- Passes the closing force of a valve's actuator to the middle of its metal diaphragms, and limits how far they rise.
- Datum: the lowest point of its face, valve shut.
- Below: foils 0.06 mm thick that may not be bent tighter than a 30 mm radius. They must be backed over a seat 7.4 mm across.
- Around: the bonnet has a room 8.8 mm across with its roof at 3.7, then a 6.00 mm guide bore up to 8.4. The lift must end at 0.4 mm against that roof, without adjustment.
- Above: the flat end of the actuator's stem, at 10.4.
- Loads: 1,290 N down, 880 N up; about 73,000 cycles.
- In assembly it carries the loose bonnet down into the body, so it must offer a grip above it.
- Dry, outside the gas. 2,000 a year.

Two surfaces matter here: the face that shapes the foils and the shoulder that stops the lift. Both take repeated load, so the button is turned from 17-4PH, hardened to 40 HRC, ground and polished.

The face is a sphere of 30 mm radius, the tightest the foils allow. At 8.5 mm across it covers the 7.4 mm seat and keeps 0.15 mm all round in the bonnet's room.

The head is 3.3 mm high. With the roof at 3.7 that leaves exactly the 0.4 mm lift, set by turned lengths and no shim.

The shank is 5.95 mm in the 6.00 mm guide. It ends at 10.4, where the stem meets it, and so stands 2 mm above the bonnet for gripping. Its chamfered end has 22.5 mm², so 1,290 N presses with 57 MPa.

The model, in CadQuery:

```python
"""Button."""

from math import sqrt
import cadquery as cq

BREAK = 0.3  # broken edges
BEAD_Z = 16
FOIL = 0.06
PLIES = 5
SHUT_H = 0.3
BUTTON_D, BUTTON_HEAD, BUTTON_R = 8.5, 3.3, 30  # the foil is never bent tighter than its spherical face
BUTTON_TOP_Z, GUIDE_D, SLIDE_PLAY = 27, 6, 0.05


def sag(d):
    """Rise of the button's face at that diameter."""
    return BUTTON_R - sqrt(BUTTON_R ** 2 - d ** 2 / 4)


BONNET_Z = BEAD_Z + PLIES * FOIL
BUTTON_Z = BONNET_Z + SHUT_H

shank, length = GUIDE_D - SLIDE_PLAY, BUTTON_TOP_Z - BUTTON_Z
button = (
    cq.Workplane("XZ")
    .moveTo(0, 0)
    .threePointArc((BUTTON_D / 4, sag(BUTTON_D / 2)), (BUTTON_D / 2, sag(BUTTON_D)))
    .lineTo(BUTTON_D / 2, BUTTON_HEAD)
    .lineTo(shank / 2, BUTTON_HEAD)
    .lineTo(shank / 2, length)
    .lineTo(0, length)
    .close()
    .revolve(360, (0, 0, 0), (0, 1, 0))
    .faces(">Z")
    .edges()
    .chamfer(BREAK)
)

result = button
```
